Hanging from a toy frog's lower jaw, this leg carries the left end of the turning front axle and looks like a leg and foot. Taking the axle's centre as datum, the floor is 20 mm below and the jaw's underside 32 mm above; the jaw is 15 mm thick, of beech. The leg's inner face must lie 33.5 mm from the frog's mid-plane, where a nylon washer runs against it, and the jaw reaches about 50 mm out. The 5 mm steel axle ends 39 mm from the mid-plane, can shift 1 mm endways, and must not show outside. Only wheels may come within 4 mm of the floor. A child may pull the foot sideways with 90 N. The factory needs 50,000 left legs a year.

The sideways pull at the foot decides the section. The foot ends 8 mm below the axle, so the lever to the jaw is 40 mm. A leg 22 mm wide and 10 mm thick there sees 90 × 40/367 = 10 MPa, against about 100 for beech with the grain along the limb. It is routed from board that way.

The top runs 10 mm up into the jaw as a plain tenon for glue. A 2.2 mm pilot, 26 mm deep, takes a screw from above and ends well clear of the axle.

The axle bore is 5.5 mm wide and 7 mm deep. The axle reaches 5.5 mm in, so it can shift its 1 mm without touching the floor of the bore, and 3 mm of wood hides its end. The foot stays 12 mm off the floor. Its toe reaches 20.5 mm ahead, and the edges are rounded to 1.5 mm.

CAD program (CadQuery, mm):

```python
"""Left front leg.

The origin is on the axle's line, in the middle of the leg's thickness, 38.5 mm from the frog's mid-plane.
x runs toward the tail, y up and z outward. LOWER_JAW_Z and the height in FRONT_AXLE count from the floor.
"""

import cadquery as cq

EDGE = 1.5  # radius on the edges of boards and wheels
PLAY = 0.5  # running play in wood, on a diameter or beside a washer
FRONT_WHEEL_D = 38
RING_PROUD = 1
FRONT_AXLE = (0, FRONT_WHEEL_D / 2 + RING_PROUD)
LOWER_JAW_T = 15
LOWER_JAW_Z = 52  # underside
LEG_T = 10
HOUSING_DEPTH = 10
LEG_TOP = LOWER_JAW_Z + HOUSING_DEPTH - FRONT_AXLE[1]
LEG_FRONT, LEG_BACK = -9.5, 12.5
LEG_BORE_DEPTH = 7
FRONT_LEG = [(LEG_FRONT, LEG_TOP, 0), (LEG_FRONT, 10, 4), (-20.5, 6, 6), (-20.5, -8, 6), (8.5, -8, 9), (4, 11, 14), (LEG_BACK, 27, 15), (LEG_BACK, LEG_TOP, 0)]
SCREW_L = 30
PILOT_D = 2.2
BODY_PILOT_DEPTH = SCREW_L - LOWER_JAW_T + 1
LEG_PILOT_DEPTH = BODY_PILOT_DEPTH + HOUSING_DEPTH
LEG_SCREW_Y = -4
FRONT_AXLE_D = 5


def outline(corners):
    """A sketch from its corners, each rounded to its radius."""
    points = [corner[:2] for corner in corners]
    sketch = cq.Sketch().polygon(points + points[:1])
    for x, y, radius in corners:
        if radius:
            nearest = cq.selectors.NearestToPointSelector((x, y, 0))
            sketch = sketch.reset().vertices(nearest).fillet(radius)
    return sketch.reset()


leg = (
    cq.Workplane("XY")
    .placeSketch(outline(FRONT_LEG))
    .extrude(LEG_T / 2, both=True)
    .faces("|Z")
    .edges()
    .fillet(EDGE)
)
leg = (
    leg.faces("<Z")
    .workplane(origin=(0, 0, -LEG_T / 2))
    .hole(FRONT_AXLE_D + PLAY, LEG_BORE_DEPTH)
)
leg = (
    leg.faces(">Y")
    .workplane(origin=(LEG_SCREW_Y, LEG_TOP, 0))
    .hole(PILOT_D, LEG_PILOT_DEPTH)
)

result = leg
```
